- Job: the fixed track of a miniature linear guide. A carriage rolls along it on two rows of balls.
- Outside 12 mm wide, 8 mm high and 200 mm long. Heights count from the foot, widths from the middle.
- Bed: eight M3 x 8 socket cap screws, 25 mm apart, 12.5 mm from the ends. Heads lie below the top; at least 4 mm of screw enters the bed.
- Balls: 2.381 mm, centres at ±6.2 mm and 5.8 mm high. They press at 45° from above and below.
- A 0.5 mm wire travels with the carriage, centred at ±4.65 mm and 5.8 mm high. It must not touch.
- The outermost screw recesses also take a transit plug: shank 5.8 x 4.5 mm, grip rings 6.2 mm.
- Load: 5.88 kN pressing or lifting, over about 13 balls a side.
- Dry, dusty air; greased.
- 100,000 a year.

At 5.88 kN each ball presses with 5,880 / (26 x sin 45°) = 320 N on a tiny spot, so the tracks must be hard. I choose bearing steel 100Cr6, induction hardened to 58 to 62 HRC.

When the load lifts, a screw under the middle of the 32.4 mm carriage body holds 25 mm of it: about 5,880 x 25 / 32.4 = 4.5 kN. An M3 of class 8.8 breaks at 4.0 kN, so the screws must be class 12.9, with a proof load of 4.9 kN.

One section runs the whole length, which suits drawn bar sawn to 200 mm. Holes are drilled before hardening. Foot, top, sides and grooves are ground afterwards.

Each groove is a Gothic arch of two 1.26 mm arcs, 0.53 of the ball's diameter, so a ball can bear on the upper or the lower flank. A 0.9 mm slot at its bottom reaches in to 4.2 mm from the middle. It gives the grinding wheel run-out and clears the wire by 0.2 mm.

Counterbores of 6 x 4.5 mm sink the heads and grip the plug's rings. The 3.5 mm floor lets 4.5 mm of screw into the bed, and 1.2 mm of steel remains between counterbore and slot. A 0.15 mm chamfer at each mouth leads the plug in.

The model, in FreeCAD:

```python
"""Rail."""

import math

import FreeCAD as App
import Part
from FreeCAD import Vector

RAIL_W, RAIL_H, RAIL_L, RAIL_EDGE = 12, 8, 200, 0.4
HOLES, HOLE_PITCH, HOLE_D = 8, 25, 3.5
CBORE_D, CBORE_DEPTH, MOUTH = 6, 4.5, 0.15
SLOT_W, SLOT_X = 0.9, 4.2  # run-out in each groove, which clears the retaining wire
BALL_D = 2.381
RACE_X, RACE_Z = 6.2, 5.8  # centre of the loaded row
ARCH_R = 0.53 * BALL_D  # Gothic arch: four contacts at 45 degrees, play set by sorting the balls
ARCH_SHIFT = (ARCH_R - BALL_D / 2) / math.sqrt(2)


def pair(x, z):
    return [(-x, z), (x, z)]


def disc(x, z, radius):
    return Part.Face(Part.Wire(Part.makeCircle(radius, Vector(x, 0, z), Vector(0, -1, 0))))


def raceways(toward, stock=0):
    """Both Gothic grooves; their points face the rail's middle (-1) or away from it (1)."""
    upper, lower = [
        Part.makeCompound([
            disc(x, z, ARCH_R - stock)
            for x, z in pair(RACE_X - toward * ARCH_SHIFT, RACE_Z + way * ARCH_SHIFT)
        ])
        for way in (1, -1)
    ]
    return upper.common(lower)


def slot(x, z):
    """A run-out slot with round ends, centred on x, z."""
    r = SLOT_W / 2
    end = RACE_X - SLOT_X
    a, b = Vector(x - end + r, 0, z - r), Vector(x + end - r, 0, z - r)
    c, d = Vector(x + end - r, 0, z + r), Vector(x - end + r, 0, z + r)
    return Part.Face(Part.Wire([
        Part.LineSegment(a, b).toShape(),
        Part.Arc(b, Vector(x + end, 0, z), c).toShape(),
        Part.LineSegment(c, d).toShape(),
        Part.Arc(d, Vector(x - end, 0, z), a).toShape(),
    ]))


def rail_section(stock=0):
    """The rail's section; with stock on the faces that are ground, the drawn bar's."""
    x = RAIL_W / 2 + stock
    bottom, top = -stock, RAIL_H + stock
    edge = RAIL_EDGE + 2 * stock
    points = [
        (-x + edge, bottom), (x - edge, bottom), (x, bottom + edge), (x, top - edge),
        (x - edge, top), (-x + edge, top), (-x, top - edge), (-x, bottom + edge),
        (-x + edge, bottom),
    ]
    section = Part.Face(Part.makePolygon([Vector(px, 0, pz) for px, pz in points]))
    section = section.cut(raceways(-1, stock))
    return section.cut(Part.makeCompound([slot(px, pz) for px, pz in pair(RACE_X, RACE_Z)]))


rail = rail_section().translated(Vector(0, -RAIL_L / 2, 0)).extrude(Vector(0, RAIL_L, 0))

# counterbored hole with a 90 degree countersink at its mouth
hole_profile = Part.Face(Part.makePolygon([
    Vector(0, 0, 0),
    Vector(HOLE_D / 2, 0, 0),
    Vector(HOLE_D / 2, 0, RAIL_H - CBORE_DEPTH),
    Vector(CBORE_D / 2, 0, RAIL_H - CBORE_DEPTH),
    Vector(CBORE_D / 2, 0, RAIL_H - MOUTH),
    Vector(CBORE_D / 2 + MOUTH, 0, RAIL_H),
    Vector(0, 0, RAIL_H),
    Vector(0, 0, 0),
]))
hole = hole_profile.revolve(Vector(0, 0, 0), Vector(0, 0, 1), 360)
for i in range(HOLES):
    rail = rail.cut(hole.translated(Vector(0, (i - (HOLES - 1) / 2) * HOLE_PITCH, 0)))

result = rail.removeSplitter()
Part.show(result)
```
